- Carries the upright spindle on which a robot's head turns 45° each way.
- Datum: the top of a 6 mm deck, heights negative downward. The deck has a 22 mm hole and three M3 threads on a 17.5 mm radius, reached from below.
- Two ball bearings, 8 × 16 × 5 mm, hold the spindle. A gear rests on the upper one at 0; a spindle collar meets the lower one at −35.
- The spindle's magnet has its face at −39.5. An encoder holder, 28 mm across, must sit at that level on two M2 screws, 10.5 mm either side of the axis.
- Room: a slot in the deck begins at 24 mm radius, and a motor below it at 29 mm.
- Load: 100 N from the gear teeth, 5.5 mm above the deck, and 1.2 N m from the tilted head.
- Six a year; daily use indoors.

Both bearings belong in one piece, so that their seats share an axis. The housing is turned and bored from aluminium bar, with seats of 15.99 mm for pressed rings. The bearing centres are 30 mm apart. The upper one then sees at most 100 × 38/30 + 1,200/30 = 167 N.

A spigot just under 22 mm fills the deck's hole and centres the housing. Below the deck, a flange 43 mm across and 4 mm thick takes the three screws and stays 2.5 mm inside the slot.

The body is 28 mm across, matching the encoder holder. At its lower end, this leaves a 6 mm wall round the bearing bore, enough for the two M2 threads. The lower bore is 9.5 mm deep: the bearing sits against its inner shoulder, and the remaining 4.5 mm brings the end face level with the magnet. The finish is hard anodising.

The model, in CadQuery:

```python
"""Neck housing."""

import math
import cadquery as cq


def polar(radius, angle):
    return radius * math.cos(math.radians(angle)), radius * math.sin(math.radians(angle))


def circle_of(radius, count, start=0):
    return [polar(radius, start + 360 * k / count) for k in range(count)]


PITCH = {2: 0.4, 2.5: 0.45, 3: 0.5, 4: 0.7, 5: 0.8, 6: 1, 8: 1.25, 10: 1.5}
CLEAR = {2: 2.4, 2.5: 2.9, 3: 3.4, 4: 4.5, 5: 5.5, 6: 6.6, 8: 9, 10: 11}
PLAY = 0.06
SEAT = {d: round(d - 0.01, 2) for d in (16, 24, 32)}  # M7 bores for pressed rings
ENCODER_SCREWS = [(10.5, 0), (-10.5, 0)]
DECK_T = 6
HOUSING_SCREWS = circle_of(17.5, 3, 30)
HOUSING_L = 39.5
NECK_SPAN = 35


def turned(profile):
    """A profile of (diameter, height) revolved about Z."""
    return cq.Workplane("XZ").polyline([(d / 2, z) for d, z in profile]).close().revolve(360, (0, 0), (0, 1))


def tapped(size, depth):
    """Blind tapped hole, drilled three pitches deeper than the thread."""
    core, deep = size - PITCH[size], depth + 3 * PITCH[size]
    return turned([(0, 0), (size, 0), (size, depth), (core, depth), (core, deep), (0, deep + 0.3 * core)])


# seats for bearings 688
housing = turned([
    (16.6, 0), (21, 0), (22 - PLAY, -0.5), (22 - PLAY, -DECK_T), (43, -DECK_T), (43, -DECK_T - 4), (28, -DECK_T - 4), (28, -HOUSING_L),
    (16.6, -HOUSING_L), (SEAT[16], 0.3 - HOUSING_L), (SEAT[16], 5 - NECK_SPAN), (13, 5 - NECK_SPAN), (13, -5), (SEAT[16], -5), (SEAT[16], -0.3),
])
housing = housing.cut(
    cq.Workplane("XY", origin=(0, 0, -DECK_T)).pushPoints(HOUSING_SCREWS).circle(CLEAR[3] / 2).extrude(-4)
)
for x, y in ENCODER_SCREWS:
    housing = housing.cut(tapped(2, 4.5).translate((x, y, -HOUSING_L)))

result = housing
```
